A depth camera looks forward through a robot's cover, and needs a stand on the deck. It weighs 0.2 kg, measures 150 x 30 x 40 mm, and has two M4 threads in its base, 44 mm apart. The deck offers two M5 threads, also 44 mm apart. Measured from these and from the deck's top, the camera's threads lie 65 mm ahead and its base 44.5 mm up. Between the two, the deck's front edge is turned up: it starts 25.5 mm ahead of the M5 threads and is 25.5 mm high, with skirt screws in front of it. The view should not tilt by more than 0.1° under the camera's weight. Indoor use; one for each of 600 robots a year.

The camera has to stand out over the deck's upturned edge, so the bracket steps up behind that edge and reaches forward above it. A Z in 2 mm S235 sheet does this with two bends, laser-cut and powder-coated.

The upright stands 18 mm ahead of the deck screws, which leaves 7.5 mm to the turned-up edge and room for a key on the screws. The upper shelf passes 17 mm above the edge.

The screws set the width: 44 mm between them and 13 mm beyond each make 70 mm. Stiffness would allow less: at 70 mm wide and 2 mm thick, the camera's 2 N on a 47 mm shelf and a 42.5 mm upright turn the shelf's end by about 0.04°. Holes of 5.5 and 4.5 mm suit the M5 and M4 screws. The camera is screwed on from below before the bracket goes in, as the shelf's underside is easier to reach on the bench.

The part in OpenSCAD (millimetres):

```openscad
// Camera bracket. The origin is on the floor under the robot's middle, and -Y is ahead; the deck's top is at z = 216.5, its M5 threads at y = -352.

$fn = 96;
eps = 0.01;

CAMERA_Z = 281;
SHEET = 2;
THICK_SHEET = 2.5;
DECK_Z = 214;
DECK_TOP = DECK_Z + THICK_SHEET;
CLEAR_4 = 4.5;
CLEAR_5 = 5.5;
CAMERA = [150, 30, 40];
CAMERA_Y = -417;
CAMERA_RISER_Y = -370;
CAMERA_SCREW_X = 22;
CAMERA_FOOT = CAMERA_Z - CAMERA[2] / 2;
CAMERA_SCREWS = [for (s = [1, -1]) [s * CAMERA_SCREW_X, CAMERA_RISER_Y + 18]];


// Points on an arc about c, from angle a to angle b.
function arc(c, r, a, b, steps = $fn / 4) =
    [for (i = [0 : steps]) let (w = a + (b - a) * i / steps) c + r * [cos(w), sin(w)]];

// The section of the sheet in (y, z), bent at an inner radius of one thickness.
module section(t) {
    front = CAMERA_Y - 11;
    back = CAMERA_RISER_Y + 28;
    top_bend = [CAMERA_RISER_Y - t, CAMERA_FOOT - 2 * t];
    foot_bend = [CAMERA_RISER_Y + 2 * t, DECK_TOP + 2 * t];
    polygon(concat(
        [[front, CAMERA_FOOT - t]],
        arc(top_bend, t, 90, 0),
        arc(foot_bend, 2 * t, 180, 270),
        [[back, DECK_TOP], [back, DECK_TOP + t]],
        arc(foot_bend, t, 270, 180),
        arc(top_bend, 2 * t, 0, 90),
        [[front, CAMERA_FOOT]]
    ));
}

// Holes of one diameter, up through the sheet.
module holes(diameter, centres) {
    for (p = centres)
        translate(p) cylinder(d = diameter, h = CAMERA_FOOT + eps);
}

module bracket() {
    difference() {
        rotate([90, 0, 90])
            linear_extrude(2 * (CAMERA_SCREW_X + 13), center = true)
                section(SHEET);
        holes(CLEAR_5, CAMERA_SCREWS);
        holes(CLEAR_4, [for (s = [1, -1]) [s * CAMERA_SCREW_X, CAMERA_Y]]);
    }
}

bracket();
```
